This bell-shaped cover holds the outer ring of a robot's forearm bearing, and the seal in front of it.

Datum: the joint face of the roll housing behind; positive forward; mm.
- Roll housing: nose 149.85 across, 0 to 16; flange 186 across; twelve M4 threads, 11 deep, on 170 (first at 15°); a 4 mm diamond pin at radius 86, 180°, standing 6 high, 3.97 across its lands, which bear along the circle and leave 0.1 either way toward the centre.
- Bearing: outer ring 150 across, 47 to 67. Its rear rests on a fixed ring 149.7 across; the cover must clamp its front, on no less than 136 across. The bearing alone sets the cover's centre.
- Shaft seal: 140 outside, 12 wide, flush with the front at 81.
- Zero mark for a gauge pin: 6 mm hole at level 33, 0°.
- Peak bending 934 N m.
- Dust and splashes outside, IP54.
- 300 a year.

To clamp the outer ring, the screws must still be pulling when the ring is tight. So the flange starts at 0.5, and the gap is filled with sealant.

Nose and bearing share one straight 150 mm bore, turned in a single pass. It is 0.15 mm loose on the nose, so the bearing centres the cover and the pin only sets its angle. At 67 the bore steps in to 136 mm and presses on the ring; beyond it comes the seal's 140 mm seat.

I turn it from thick 6061 tube. The wall is 5 mm, and 934 N m bends it by only about 10 MPa. The twelve M4 screws are the harder load. Their heads are sunk in the flange close to the wall, to keep their lever short, yet the stress there is estimated at up to 191 MPa and needs a test.

The zero mark is 3.5 mm deep and milled flat, so it doesn't break through; a drill's point would add 1.8 mm and pierce the wall. A bead of 162 mm finishes the front.

The model, in build123d:

```python
"""Bearing housing. Z points forward, and levels count from the robot's elbow axis: the brief's datum lies at 152."""

import math
from typing import NamedTuple
from build123d import *

ZERO_MARK = (6, 6)  # diameter and usual depth of the holes, one on each side of a joint, that a two-pin gauge enters at the axis's zero only; ROLL_MARK has this part's depth
EDGE = 0.5  # usual broken edge of a turned piece; this part's are 0.8
JIG_POINT = 0.3  # height of a 118 degree drill point, in diameters
SLIP = 0.03  # a hole that slides onto a pin beside another close fit is reamed so much over
PITCH = {3: 0.5, 4: 0.7, 5: 0.8, 6: 1, 8: 1.25, 10: 1.5, 12: 1.75, 16: 2, 20: 2.5}
TAP_DRILL = {3: 2.5, 4: 3.3, 5: 4.2, 6: 5, 8: 6.8, 10: 8.5, 12: 10.2, 16: 14, 20: 17.5}
CLEARANCE = {3: 3.4, 4: 4.5, 5: 5.5, 6: 6.6, 8: 9, 10: 11, 12: 13.5, 16: 18}
FROM_ABOVE, FROM_BELOW = 1, -1
ALONG_X = Rot(0, 90, 0)


def polar(r, angle, centre=(0, 0)):
    return (centre[0] + r * math.cos(math.radians(angle)), centre[1] + r * math.sin(math.radians(angle)))


def ring(pcd, count, start=0, centre=(0, 0)):
    return tuple(polar(pcd / 2, start + k * 360 / count, centre) for k in range(count))


class Holes(NamedTuple):
    """Like holes that enter the level z of a frame, from above or below."""

    points: tuple
    z: float
    way: int
    d: float
    depth: float
    pitch: float = 0  # tapped
    through: bool = False
    sink: tuple = (0, 0, 0)  # counterbore or spot face: diameter, depth below z, height cleared above z
    reamed: bool = False
    pointed: bool = False  # ends in the drill's cone
    frame: Location = Location()

    @property
    def places(self):
        return [self.frame * Pos(x, y, self.z) * Rot(90 - 90 * self.way, 0, 0) for x, y in self.points]

    @property
    def core(self):
        return TAP_DRILL[self.d] if PITCH.get(self.d) == self.pitch else self.d - self.pitch

    @property
    def drilled(self):
        return self.depth + (0 if self.through else 3 * self.pitch + self.reamed)


class Screws(NamedTuple):
    """A set of like socket screws, and the holes that they need."""

    m: int
    length: float
    points: tuple
    low: bool = False  # with a low head

    def tapped(self, z, way, depth, **more):
        return Holes(self.points, z, way, self.m, depth, PITCH[self.m], **more)

    def clear(self, z, way, depth, **more):
        return Holes(self.points, z, way, CLEARANCE[self.m], depth, through=True, **more)

    def about(self, centre):
        return self._replace(points=tuple((x + centre[0], y + centre[1]) for x, y in self.points))

    def seated(self, frame, z, way):
        return [frame * place for place in self.clear(z, way, 0).places]


AXIS = ((0, 0),)
SEAL_4 = (120, 140, 12)
NECK_R = 93
ROLL_SHOULDER = 152
ROLL_STEP, ROLL_END, ROLL_D, ROLL_BEAD = 164, 233, 160, (162, 10, 3)  # bead at the front rim: diameter, width, length of its slope
BEARING_4 = (100, 150, 20)
BEARING_4_AT = 199
BEARING_4_SHOULDERS = (112, 136)
BELL_GAP = 0.5  # left under the bearing housing, so that its screws clamp the outer ring; sealant fills it
BELL_SCREWS, BELL_SINK = Screws(4, 16, ring(170, 12, 15)), (7.5, 4.5, 0)  # light and close to the wall, which bears their whole pull
BELL_DOWELS, BELL_DOWEL = ring(172, 1, 180), (4, 12)
TUBE_START = BEARING_4_AT + BEARING_4[2]
ROLL_MARK = (185, 3.5)  # level and depth of the zero mark on the bearing housing


def drill(*sets):
    """Cuts sets of holes in the part that is being built."""
    for holes in sets:
        wide, low, high = holes.sink
        deep = holes.depth + (0.5 if holes.through else holes.reamed)
        tool = Solid.make_cylinder(holes.d / 2, deep + 0.5, Plane.XY.offset(-deep))
        if holes.pitch and not holes.through:
            tool += Solid.make_cylinder(holes.core / 2, holes.drilled, Plane.XY.offset(-holes.drilled))
        if holes.pointed:
            tool += rod(holes.d, -deep, -deep - JIG_POINT * holes.d, top=0)
        if wide:
            tool += Solid.make_cylinder(wide / 2, low + high + 0.5, Plane.XY.offset(-low))
        add([place * tool for place in holes.places], mode=Mode.SUBTRACT)


def rod(d, low, high, at=(0, 0), frame=Location(), top=None):
    """A cylinder along the frame's Z, or a cone that ends in the diameter top."""
    plane = Plane(frame * Pos(*at, min(low, high)))
    if top is None:
        return Solid.make_cylinder(d / 2, abs(high - low), plane)
    return Solid.make_cone(*((d / 2, top / 2) if high > low else (top / 2, d / 2)), abs(high - low), plane)


def radial(r, angle, z, centre=(0, 0)):
    """A frame on a round about Z, with its own Z outward."""
    return Pos(*polar(r, angle, centre), z) * Rot(0, 0, angle) * ALONG_X


class Turned(NamedTuple):
    """A turned section from the level start: steps of (diameter, end level) outside and inside, with broken edges."""

    start: float
    outer: tuple
    inner: tuple = ()
    edge: float = EDGE
    lead: tuple = (0, 0, 0)  # a cone for a seal on the first (1) or last (-1) outside edge: which, length, drop

    def side(self, inside=False):
        """The corners (radius, level) of one side, by rising level."""
        steps, way = (self.inner, -1) if inside else (self.outer, 1)
        if not steps:
            return [(0, self.start), (0, self.outer[-1][1])]
        points, levels = [], [self.start, *(z for _, z in steps)]
        for k, (d, _) in enumerate(steps):
            for z, other, toward in ((levels[k], k - 1, 1), (levels[k + 1], k + 1, -1)):
                rise = way * (d - steps[other][0]) / 2 if 0 <= other < len(steps) else math.inf
                edge = min(self.edge, rise) if d and rise > 0 else 0
                length, drop = self.lead[1:] if not inside and rise == math.inf and toward == self.lead[0] else (edge, edge)
                points += [(d / 2 - way * drop, z), (d / 2, z + toward * length)][::toward] if edge else [(d / 2, z)]
        return [p for k, p in enumerate(points) if not k or math.dist(p, points[k - 1]) > 1e-6]


def spun(points, frame=Location()):
    """A solid of revolution about the frame's Z from corners (radius, level), or from a Turned section."""
    if isinstance(points, Turned):
        points = points.side() + points.side(inside=True)[::-1]
    with BuildPart() as part:
        with BuildSketch(Plane.XZ):
            Polygon(*points, align=None)
        revolve(axis=Axis.Z)
    return frame * part.part.solid()


BELL_SECTION = Turned(ROLL_SHOULDER + BELL_GAP, ((2 * NECK_R, ROLL_STEP), (ROLL_BEAD[0], ROLL_END)), ((BEARING_4[1], TUBE_START), (BEARING_4_SHOULDERS[1], ROLL_END - SEAL_4[2]), (SEAL_4[1], ROLL_END)), 0.8)
BELL_WAIST = ((ROLL_BEAD[0] / 2, ROLL_END - ROLL_BEAD[1]), (ROLL_D / 2, ROLL_END - sum(ROLL_BEAD[1:])), (ROLL_D / 2, ROLL_STEP), (ROLL_BEAD[0] / 2 + 1, ROLL_STEP))
BELL_HOLES = {
    "screws": BELL_SCREWS.clear(ROLL_STEP, FROM_ABOVE, ROLL_STEP - BELL_SECTION.start, sink=BELL_SINK),
    "dowel": Holes(BELL_DOWELS, BELL_SECTION.start, FROM_BELOW, BELL_DOWEL[0] + SLIP, BELL_DOWEL[1] / 2 + 1, reamed=True),
    "zero mark": Holes(AXIS, 0, FROM_ABOVE, ZERO_MARK[0], ROLL_MARK[1], frame=radial(ROLL_D / 2, 0, ROLL_MARK[0])),
}

with BuildPart() as part:
    add(spun(BELL_SECTION))
    add(spun(BELL_WAIST), mode=Mode.SUBTRACT)
    drill(*BELL_HOLES.values())

result = part.part
```
